This piece carries a servo motor on its machine and holds the front bearing and shaft seal. We need 10,000 a year.

Datum: mounting face and shaft axis; distances run rearward, x to the cable side, y up.
- Machine: bore for a 50 h7 pilot, 3 mm deep; four M5 bolts on a 70 mm circle, at 45° to the sides. Stay within 60 mm square.
- Seal 15 x 26 x 5, from -2.8 to 2.2 mm.
- Bearing 15 x 35 x 11, inner ring 21.4 across, from 4 to 15 mm. It locates the shaft both ways.
- Housing: front face at 7.6 mm, bore 54, M3 threads at (26.3, -17) and every quarter turn from there. The joint must be watertight.
- Coil ends begin at 19 mm inside a 44 mm circle, and at 18 mm outside it.

Loads at the bearing: 255 N radial, 127 N forward, 67 N rearward. Setting: IP65, air to 40 °C.

Four round fits share one axis here: pilot, seal seat, bearing seat and housing spigot. At 10,000 a year I die-cast the shape in A380 and turn only the fits and faces.

The bearing sits in a 41 mm boss, which leaves 3 mm of wall. Its seat is 0.02 mm under size for a press fit. The forward load goes into a solid shoulder, and a circlip groove 37 mm across takes the rearward load. A relief 30 mm across limits the contact to the outermost 2.5 mm of the bearing's face.

Eight ribs, 2 mm thick at the pockets' mouths, tie the boss to the spigot without a thick lump of metal. The spigot is 53.96 mm across and 4 mm long. Its groove squeezes a 1 mm O-ring to 0.75.

The M3 heads must not touch the machine, so they sit in edge notches 4.3 mm deep. A 3 mm head on a 1 mm washer then stays 0.3 mm below the face.

The part in FreeCAD (millimetres):

```python
"""Front flange."""

from math import cos, degrees, radians, sin, tan

import FreeCAD as App
import Part
from FreeCAD import Vector

FRAME = 60
HALF = FRAME / 2
FLANGE_T = 7.6
SCREW_OUT, SCREW_ALONG = 26.3, 17  # the M3 tie screws into the housing, in a pinwheel
STOCK = 0.5  # on the turned faces of the castings
CORE_DRAFT = 2.5
LEAD_IN, ROOT_R = 0.4, 0.8
SWING = 45  # a radius beyond the frame's corners
PILOT_D, PILOT_H = 49.99, 3
BOLT_PCD, BOLT_HOLE = 70, 5.5
FLANGE_CORNER_R, FLANGE_DRAFT = 3.2, 1.5
NOTCH_DEPTH, NOTCH_R, NOTCH_FLARE = 4.3, 3.5, 9.4
FACE_RECESS = (16.5, 21.5)  # radii
FRONT_BORE = 54
SPIGOT_L, SPIGOT_PLAY, SPIGOT_WALL = 4, 0.04, 2.2
GROOVE_AT = 1.3
GROOVE_W = 1.3
GROOVE_DEPTH = 0.75
FRONT_BEARING, FRONT_BEARING_Z = (15, 35, 11, 21.4), 4  # 6202
FRONT_SHOULDER_Z = FRONT_BEARING_Z + FRONT_BEARING[2]
SEAL = (15, 26, 5)
SEAL_Z = -2.8
SEAL_STOP_D, RELIEF_D, RELIEF_DEPTH = 24, 30, 0.6
BOSS_D, BOSS_END_Z, POCKET_Z = 41, 18, 4
FLANGE_RIBS, RIB_W = 8, 2
BORE_CLIP_D, BORE_CLIP_T, BORE_CLIP_GROOVE = 37, 1.5, 1.6  # DIN 472, 35 x 1.5
FLANGE_FIT = 0.02
CLEAR = {2: 2.4, 2.5: 2.9, 3: 3.4}
TIE_SCREWS = [(-SCREW_OUT, SCREW_ALONG), (-SCREW_ALONG, -SCREW_OUT), (SCREW_OUT, -SCREW_ALONG), (SCREW_ALONG, SCREW_OUT)]

ORIGIN, Z_AXIS = Vector(0, 0, 0), Vector(0, 0, 1)
XZ = App.Placement(ORIGIN, App.Rotation(Vector(1, 0, 0), 90))


def turned(point, angle):
    """A point (x, y, ...) turned about the axis."""
    x, y, *rest = point
    a = radians(angle)
    return (x * cos(a) - y * sin(a), x * sin(a) + y * cos(a), *rest)


def polar(radius, angle):
    return turned((radius, 0), angle)


def outline(corners, plane):
    """A closed wire from corners (x, y) or (x, y, radius)."""
    if sum(a[0] * b[1] - a[1] * b[0] for a, b in zip(corners, corners[1:] + corners[:1])) < 0:
        corners = corners[::-1]
    points = [Vector(c[0], c[1], 0) for c in corners]
    ends, edges = [], []
    for i, corner in enumerate(corners):
        here = points[i]
        if len(corner) < 3:
            ends.append((here, here, None))
            continue
        back, on = (points[i - 1] - here).normalize(), (points[(i + 1) % len(points)] - here).normalize()
        half = back.getAngle(on) / 2
        reach, crown = corner[2] / tan(half), corner[2] / sin(half) - corner[2]
        ends.append((here + back * reach, here + on * reach, here + (back + on).normalize() * crown))
    for (start, end, middle), (following, _, _) in zip(ends, ends[1:] + ends[:1]):
        if middle is not None:
            edges.append(Part.Arc(start, middle, end).toShape())
        if (following - end).Length > 1e-6:
            edges.append(Part.LineSegment(end, following).toShape())
    wire = Part.Wire(edges)
    wire.Placement = plane
    return wire


def section(corners):
    """A face to revolve, from corners (radius, z)."""
    return Part.Face(outline(corners, XZ))


def rise(height, angle):
    return height * tan(radians(angle))


def inset(corners, by):
    """Corners of a convex outline moved in on every side."""
    moved = []
    for i, (x, y, *radius) in enumerate(corners):
        here = Vector(x, y, 0)
        before, after = corners[i - 1], corners[(i + 1) % len(corners)]
        back = (Vector(before[0], before[1], 0) - here).normalize()
        on = (Vector(after[0], after[1], 0) - here).normalize()
        shift = (back + on).normalize() * (by / sin(back.getAngle(on) / 2))
        moved.append((x + shift.x, y + shift.y, *(r - by for r in radius)))
    return moved


def drafted(corners, z, height, angle):
    """A solid that narrows from the outline at z, up or down."""
    base = outline(corners, App.Placement(Vector(0, 0, z), App.Rotation()))
    end = outline(inset(corners, rise(abs(height), angle)), App.Placement(Vector(0, 0, z + height), App.Rotation()))
    return Part.makeLoft([base, end], True, True)


def spigot(bore, shoulder, way):
    """Contour from a shoulder to the tip of a spigot for that bore, with its O-ring groove."""
    r, root = (bore - SPIGOT_PLAY) / 2, bore / 2 - GROOVE_DEPTH
    steps = [(r, 0), (r, GROOVE_AT), (root, GROOVE_AT), (root, GROOVE_AT + GROOVE_W), (r, GROOVE_AT + GROOVE_W), (r, SPIGOT_L - LEAD_IN), (r - LEAD_IN, SPIGOT_L)]
    return [(radius, shoulder + way * z) for radius, z in steps]


FLANGE_PARTING = FLANGE_T + STOCK
BOLT_HOLES = [polar(BOLT_PCD / 2, 45 + 90 * k) for k in range(4)]


def flange_pocket(inner, outer, top):
    """One of the pockets between the ribs that tie the boss to the spigot."""
    middle, half, lean = (inner + outer) / 2, (outer - inner) / 2, rise(top - POCKET_Z, CORE_DRAFT + 0.5)
    span = 360 / FLANGE_RIBS - degrees((RIB_W + 2 * half) / middle)
    wall = [(half - lean, POCKET_Z, ROOT_R), (half, top)]
    across = section([(middle + x, *z) for x, *z in wall] + [(middle - x, *z) for x, *z in reversed(wall)])
    pocket = across.revolve(ORIGIN, Z_AXIS, span)
    ends = []
    for angle, way in ((0, -1), (span, 1)):
        end = section([(0, POCKET_Z), *((way * x, *z) for x, *z in wall), (0, top)]).revolve(ORIGIN, Z_AXIS, 180)
        ends.append(end.rotated(ORIGIN, Z_AXIS, angle).translated(Vector(*polar(middle, angle), 0)))
    return pocket.fuse(ends).removeSplitter()


def flange_casting():
    front, tip, end = -PILOT_H - STOCK, FLANGE_T + SPIGOT_L + STOCK, BOSS_END_Z + STOCK
    pilot, outer, wall = PILOT_D / 2 + STOCK, FRONT_BORE / 2 + STOCK, FRONT_BORE / 2 - SPIGOT_WALL
    boss, seat, seal, stop = BOSS_D / 2 + 0.3, FRONT_BEARING[1] / 2 - 0.3, SEAL[1] / 2 - 0.3, SEAL_STOP_D / 2 - 0.3
    floor, seal_floor = FRONT_BEARING_Z + STOCK, SEAL_Z + SEAL[2] - STOCK
    pocket = flange_pocket(boss + 0.4, wall, tip)
    square = [(x, y, FLANGE_CORNER_R) for x, y in ((-HALF, -HALF), (HALF, -HALF), (HALF, HALF), (-HALF, HALF))]
    flange = drafted(square, FLANGE_PARTING, -FLANGE_T - 2 * STOCK, FLANGE_DRAFT)
    flange = flange.cut(Part.makeCylinder(pilot - 0.3, 3 * FLANGE_T, Vector(0, 0, -1.5 * FLANGE_T)))
    hub = section([
        (seal, front), (FACE_RECESS[0], front), (FACE_RECESS[0] + 0.4, -STOCK, 1), (FACE_RECESS[1] - 0.4, -STOCK, 1), (FACE_RECESS[1], front),
        (pilot - 0.1, front), (pilot + 0.05, -STOCK), (outer, -STOCK), (outer + 0.05, FLANGE_PARTING), (outer - 0.1, tip),
        (boss + 0.25, tip), (boss, end), (seat, end), (seat - 0.65, floor, ROOT_R), (stop - 0.2, floor), (stop, seal_floor), (seal - 0.35, seal_floor)])
    flange = flange.fuse(hub.revolve(ORIGIN, Z_AXIS, 360)).removeSplitter()
    flange = flange.cut([pocket.rotated(ORIGIN, Z_AXIS, 360 / FLANGE_RIBS * k) for k in range(FLANGE_RIBS)])
    # edge notches for the tie screws
    inner, high = SCREW_OUT - NOTCH_R, SCREW_ALONG + NOTCH_R
    notch = [(-HALF - 1, high), (-inner, high, NOTCH_R), (-inner, SCREW_ALONG - 2, NOTCH_R), (-HALF - 1, NOTCH_FLARE - 0.8)]
    flange = flange.cut([drafted([turned(c, 90 * k) for c in notch], -STOCK, NOTCH_DEPTH + STOCK, CORE_DRAFT) for k in range(4)])
    # cored leads of the bolt holes
    return flange.cut([Part.makeCone(BOLT_HOLE / 2 - 0.25, BOLT_HOLE / 2 - 0.7, FLANGE_T + 2 * STOCK, Vector(x, y, -STOCK)) for x, y in BOLT_HOLES])


def flange_front():
    """From the pilot's face out over the mounting face."""
    return [(PILOT_D / 2 - LEAD_IN, -PILOT_H), (PILOT_D / 2, LEAD_IN - PILOT_H), (PILOT_D / 2, 0), (SWING, 0)]


def flange_seal_seat():
    floor = SEAL_Z + SEAL[2]
    return [(SEAL[1] / 2 + LEAD_IN, -PILOT_H), (SEAL[1] / 2, 2 * LEAD_IN - PILOT_H), (SEAL[1] / 2, floor), (SEAL_STOP_D / 2, floor)]


def flange_boss():
    boss = BOSS_D / 2
    return [(boss - 0.3, BOSS_END_Z), (boss, BOSS_END_Z - 0.3), (boss, FLANGE_T + SPIGOT_L)]


def flange_bearing_seat():
    """From the mouth inward, without the circlip's groove."""
    seat, relief = (FRONT_BEARING[1] - FLANGE_FIT) / 2, FRONT_BEARING_Z - RELIEF_DEPTH
    return [(seat + LEAD_IN, BOSS_END_Z), (seat, BOSS_END_Z - LEAD_IN), (seat, FRONT_BEARING_Z), (RELIEF_D / 2, FRONT_BEARING_Z), (RELIEF_D / 2, relief), (SEAL_STOP_D / 2, relief)]


BORE_CLIP_END = FRONT_SHOULDER_Z + BORE_CLIP_T

turning = section([*flange_front(), (SWING, FLANGE_T), *spigot(FRONT_BORE, FLANGE_T, 1), *reversed(flange_boss()),
                   *flange_bearing_seat(), *reversed(flange_seal_seat())])
flange = flange_casting().common(turning.revolve(ORIGIN, Z_AXIS, 360))
flange = flange.cut(Part.makeCylinder(BORE_CLIP_D / 2, BORE_CLIP_GROOVE, Vector(0, 0, BORE_CLIP_END - BORE_CLIP_GROOVE)))
holes = [Part.makeCylinder(BOLT_HOLE / 2, FLANGE_T + 2, Vector(x, y, -1)) for x, y in BOLT_HOLES]
holes += [Part.makeCylinder(CLEAR[3] / 2, FLANGE_T + 2, Vector(x, y, -1)) for x, y in TIE_SCREWS]
flange = flange.cut(holes)

result = flange.removeSplitter()
Part.show(result)
```
